A hydraulic jack stands deep inside a machine's base, and its release valve faces the rear. The operator must open and close that valve from behind the base, half a turn, with the fingers. Distances run backwards from the valve's port, along its axis.

- The valve's stem is 8 mm across and ends at 22 mm. It has a 3 mm cross hole at 14 mm for a spring pin.
- The base's rear wall stands at 377 mm and is 6.35 mm thick, with a 15 mm hole on the axis. Its flanges reach back to 428 mm.
- The part goes in from behind, through that hole.
- A 6 x 60 mm spring pin serves as the grip and must turn clear of the flanges.
- Torque up to 3 N m; the stem moves 0.5 mm along its axis.
- Workshop dust and damp. 40 a year.

A plain rod does this. Bright bar of 12.7 mm passes the 15 mm hole with 1.15 mm all round, so the wall carries the free end without binding, and the half turn's 0.5 mm of axial movement is free.

The front end has an 8.2 mm socket, 18 mm deep. The rod starts 6 mm from the port, so 16 mm of stem enters it and 2 mm stays free. The 3 mm cross hole lies 8 mm from the end and meets the one in the stem. At 3 N m the pin sees 3 / 0.008 = 375 N on each side.

At 475 mm long the rod ends 481 mm from the port. The 6 mm hole for the grip lies at 469 mm, 41 mm behind the flanges, which leaves room for fingers. S235 is strong enough. The rod is turned to length, drilled and zinc plated.

The part in OpenSCAD (millimetres):

```openscad
// Release rod. Works the jack's release valve from behind the base, clear of all that comes down.

$fn = 96;

EDGE = 0.6;  // lead-in chamfer on turned pieces
ROD_D = 12.7;
ROD_L = 475;
ROD_SOCKET = [8.2, 18];  // diameter, depth
VALVE_PIN_D = 3;
VALVE_PIN_Z = 8;  // along the rod
HANDLE_PIN_D = 6;
HANDLE_PIN_Z = ROD_L - 12;
eps = 0.01;

// A blind hole, up from z = 0, that ends in the drill's point.
module drilled(d, depth, point = 140) {
    rotate_extrude()
        polygon([
            [0, -eps],
            [d / 2, -eps],
            [d / 2, depth],
            [0, depth + d / 2 / tan(point / 2)]
        ]);
}

// A turned bar about Z, chamfered at both ends.
module turned(d, length, edge = EDGE) {
    rotate_extrude()
        polygon([
            [0, 0],
            [d / 2 - edge, 0],
            [d / 2, edge],
            [d / 2, length - edge],
            [d / 2 - edge, length],
            [0, length]
        ]);
}

// A pin hole right across the rod, along X.
module pin_hole(d, z) {
    translate([0, 0, z])
        rotate([0, 90, 0])
            cylinder(d = d, h = 2 * ROD_D, center = true);
}

difference() {
    turned(ROD_D, ROD_L);
    drilled(ROD_SOCKET[0], ROD_SOCKET[1]);
    pin_hole(VALVE_PIN_D, VALVE_PIN_Z);
    pin_hole(HANDLE_PIN_D, HANDLE_PIN_Z);
}
```
